The sheet-metal shell round a warm chamber stands on a sponge band and is screwed down at four points. At each point a support is needed between the deck below and the shell's top.

- The shell's top, 1.5 mm thick, must be held with its inner face 93.5 mm above the deck. The sponge is then squeezed from 6 to 4.3 mm.
- Below: an M5 stud fixed in the deck stands up 8.5 mm.
- Above: a slotted countersunk M5 x 12 screw, flush with the shell. Its 90° head is 2.1 mm deep, so its tip comes through the sheet, where it is 6.2 mm across.
- The chamber's insulation begins 6 mm from the support's axis.
- The supports are fitted from above, before chamber and shell, and must not turn when the shell's screw is driven.
- A 20 N push on the open lid, 330 mm above the deck, is taken by the four supports, which stand 190 mm apart front to back.
- Dry, warm air. 2,400 a year.

The support has to be a firm stop, or the screws would go on crushing the sponge. A steel pillar 93.5 mm long fixes the shell's height whatever the screw's torque.

It is turned from 10 mm free-cutting bar and zinc-plated. Ten millimetres leaves 1 mm to the insulation. The push on the lid puts 20 x 330 / 190 / 2 = 17 N on each pillar, which is little for an M5 thread.

Both ends have the same M5 thread, 12 mm deep, so the pillar can't be fitted upside down. The deck's stud enters by 8.5 mm and the shell's screw by 10.5 mm. Each thread opens in a 90° countersink, 6.4 mm across. The screw head's tip needs it: on a flat end it would meet the pillar before it clamped the sheet.

A round bar gives a spanner no hold. A 4 mm cross hole at mid-height takes a tommy bar, to tighten the pillar on its stud with threadlocker.

The part in build123d (millimetres):

```python
"""Shell pillar."""

from build123d import *

UP = (Align.CENTER, Align.CENTER, Align.MIN)
CUT = Mode.SUBTRACT
FLIP = Rot(180, 0, 0)
EDGE, TAP_RUNOUT = 0.5, 3  # the chamfer on turned ends, and the drilled depth behind a blind thread
T = 1.5
DECK_Z = 94.5
SHELL_Z = 189.5
PILLAR_D, PILLAR_THREAD, PILLAR_MOUTH, TOMMY_D = 10, 12, 6.4, 4
SHELL_PILLAR_L = SHELL_Z - T - DECK_Z


def drilled(d, deep, on=Location()):
    """A blind hole up from z = 0, ending in the drill's point."""
    with Locations(on):
        Cylinder(d / 2, deep, align=UP, mode=CUT)
    with Locations(on * Pos(0, 0, deep)):
        Cone(d / 2, 0, 0.3 * d, align=UP, mode=CUT)


def tapped(d, deep, on=Location()):
    """A blind thread up from z = 0, and the tap drill's hole behind it."""
    with Locations(on):
        Cylinder(d / 2, deep, align=UP, mode=CUT)
    drilled({3: 2.5, 4: 3.3, 5: 4.2}[d], deep + TAP_RUNOUT, on)


def pillar(length):
    with BuildPart() as bar:
        Cylinder(PILLAR_D / 2, length, align=UP)
        chamfer(bar.edges().filter_by(GeomType.CIRCLE), EDGE)
        for end in (Location(), Pos(0, 0, length) * FLIP):
            tapped(5, PILLAR_THREAD, end)
            with Locations(end):
                Cone(PILLAR_MOUTH / 2, 0, PILLAR_MOUTH / 2, align=UP, mode=CUT)
    return bar.part


with BuildPart() as bar:
    add(pillar(SHELL_PILLAR_L))
    with Locations(Pos(0, 0, SHELL_PILLAR_L / 2) * Rot(0, 90, 0)):
        Cylinder(TOMMY_D / 2, 2 * PILLAR_D, mode=CUT)

result = bar.part
```
